Background: tools on a toy robot's arms hinge at the wrist, stay where a child sets them, and are changed without any tool but a pencil. This pin is the hinge's axle. It has to give the friction, and stay in by itself.

Requirements, from the middle of the fork:
- Cheeks: from 4.7 to 7.5 mm on either side.
- Near cheek: 6.67 mm bore, with a recess 7.8 mm across and 1.2 mm deep outside.
- Far cheek: 6.55 mm bore. A bead narrows it to 6.15 mm, about 5 mm from the middle.
- Tool: a tongue 9.1 mm wide with a 6.55 mm eye, between the cheeks.
- O-rings of 4 mm bore and 1.5 mm cord are in stock. They work well squeezed by about a fifth.
- Moment to hold: 10 N mm.
- 200,000 a year, two to a robot.

Two O-rings do the work. One sits in the middle, squeezed between the pin and the tool's eye. It is pressed about equally inside and out, so it slips first on its seat, where the lever is shorter. At that radius of 2.1 mm, 10 N mm needs 4.7 N of friction, to be confirmed by test. The other sits 6.05 mm from the middle, in the far cheek; it takes out the play there, and snaps behind the bead to keep the pin in. It needs the same friction, since nothing else keeps the pin from turning with the tool.

Both seats are 4.25 mm, so the rings are slightly stretched and have 1.15 mm of radial room. The shaft is 6.35 mm thick, and drops to 5.95 mm at the tip so that it passes the bead. The head is 7 mm across and lies in the recess. The tip stands 0.15 mm out of the far side, where a pencil can push it.

The grooves can't be drawn lengthwise, so the mould opens across the pin. It is ABS, cored from the small end, which leaves about 1.1 mm under the grooves.

The part in CadQuery (millimetres):

```python
"""Wrist pin."""

import cadquery as cq

FIT = 0.1  # between the shaft and the tool's eye, all round
RING_STRETCH = 0.25
RING_ROOM = 1.15
RING_GROOVE = 2
WRIST = dict(d=10.6, w=15, face=7, ring=4, gap=9.4, land=3.7)
CHEEK_RING, CHEEK_BEAD = 1.35, 0.2  # how deep a pin's second ring lies in the far cheek, and the bead that it snaps behind
FACE_T = 1.2  # thickness of the pin's head


def turned(corners):
    """Corners (radius, z) revolved about z."""
    return cq.Workplane("XZ").polyline(corners).close().revolve(360, (0, 0, 0), (0, 1, 0))


def ring_seat(ring):
    """The radius that a friction ring of this bore is stretched onto."""
    return (ring + RING_STRETCH) / 2


def ring_eye(ring):
    """The radius of the bore that squeezes it."""
    return ring_seat(ring) + RING_ROOM


def pin_core(joint):
    r = ring_seat(joint["ring"]) - 1.1
    return turned([(0, -joint["w"]), (r + 0.08, -joint["w"]), (r - 0.15, joint["w"] / 2 - FACE_T - 0.3), (0, joint["w"] / 2 - FACE_T - 0.3)])


def rings_at(joint):
    """Along a hinge's pin, from its middle: one ring gives friction in the tongue, and one in the far cheek, where it also takes out the play"""
    return 0, -joint["gap"] / 2 - CHEEK_RING


joint = WRIST

x, head, cheek = joint["w"] / 2, joint["face"] / 2, -joint["gap"] / 2
land, seat, half = ring_eye(joint["ring"]) - FIT, ring_seat(joint["ring"]), RING_GROOVE / 2 - 0.1
tip, (tongue_ring, cheek_ring) = land - CHEEK_BEAD, rings_at(joint)
groove = lambda r, z: [(r, z + half + 0.05), (seat, z + half), (seat, z - half), (r, z - half - 0.05)]
shaft = [*groove(land, tongue_ring), (land, cheek + 0.4), (tip, cheek + 0.1), *groove(tip, cheek_ring), (tip, 0.15 - x), (tip - 0.3, -x - 0.15), (0, -x - 0.15)]
pin = (
    turned([(0, x + 0.15), (head - 0.05, x + 0.05), (head, x - FACE_T + 0.15), (land, x - FACE_T + 0.1), *shaft])
    .edges("%CIRCLE")
    .edges(">Z")
    .fillet(0.4)
    .cut(pin_core(joint))
)

result = pin
```
